Top cover for a 5U rack battery, 3,000 a year. Measure x from the middle, y back from the front panel's face and z up from the case's underside, in mm.

The cover rests at z 220. Another unit may sit directly above, and the 5U space ends at z 221.9. At the front, the panel's top strip ends at y 16 with its upper face at z 221.5; the case ends at y 434. Rack ears lie against the outside of the side walls, from x ±220 outward and back to y 75, and rise beside the cover.

M3 threads wait beneath it at x ±213, y 65, 225 and 385, and at y 427, x 0 and ±179. The front edge is held by a separate steel tongue, welded underneath, that reaches under the strip. A technician must be able to take the cover off with a screwdriver. The site is dry.

A flat sheet is enough here: there are threads under three edges, and the tongue holds the fourth. Edges turned down outside the walls would run into the ears.

The lid is laser-cut from DC01 steel, which takes the tongue's spot welds, and powder coated. It is 439 mm wide, which leaves 0.5 mm to each ear. It begins 0.6 mm behind the panel's strip and ends flush with the back of the case, so it is 417.4 mm long.

With 1.5 mm sheet the top lies at z 221.5, level with the strip and 0.4 mm below the 5U limit. That rules out raised screw heads: an M3 pan head, 2.4 mm high, would stand at 223.9 mm and foul the unit above. The nine holes are therefore countersunk. A 6.3 mm countersink over a 4.3 mm hole is 1 mm deep and leaves a land of 0.5 mm under the head.

CAD program (FreeCAD, mm):

```python
"""Lid."""

import FreeCAD as App
import Part
from FreeCAD import Vector

SUNK_HEAD = {3: (5.6, 1.65), 4: (7.5, 2.2)}  # DIN 965
SINK = {d: d + 2 * high for d, (_, high) in SUNK_HEAD.items()}  # the countersink in which that head lies flush
WIDTH, DEPTH, HEIGHT = 440, 434, 221.5  # the height of a 5U panel, IEC 60297
COVER_T = 1.5  # lid, its rails and front panel
TRAY_H = HEIGHT - COVER_T
LID_PLAY = 0.5  # to each ear
LID_HOLE = 4.3
PANEL_FLANGE, SEAM = 16, 0.6
SCREW_INSET = 7
SCREW_XS = (-179, 0, 179)
SCREW_YS = (65, 225, 385)
SIDE_SCREWS = [(s * (WIDTH / 2 - SCREW_INSET), y) for s in (-1, 1) for y in SCREW_YS]
REAR_SCREWS = [(x, DEPTH - SCREW_INSET) for x in SCREW_XS]


def flat(length, width, t, corner=1):
    sheet = Part.makeBox(length, width, t, Vector(-length / 2, -width / 2, 0))
    upright = [e for e in sheet.Edges if e.BoundBox.ZLength > t / 2]
    return sheet.makeFillet(corner, upright)


def countersunk_hole(x, y):
    sink = SINK[3] / 2
    hole = Part.makeCylinder(LID_HOLE / 2, COVER_T, Vector(x, y, TRAY_H))
    # 90 degrees, so the cone is as deep as its radius
    return hole.fuse(Part.makeCone(0, sink, sink, Vector(x, y, HEIGHT - sink)))


front = PANEL_FLANGE + SEAM
lid = flat(WIDTH - 2 * LID_PLAY, DEPTH - front, COVER_T)
lid.translate(Vector(0, (front + DEPTH) / 2, TRAY_H))
lid = lid.cut([countersunk_hole(x, y) for x, y in SIDE_SCREWS + REAR_SCREWS])

result = lid
Part.show(result)
```
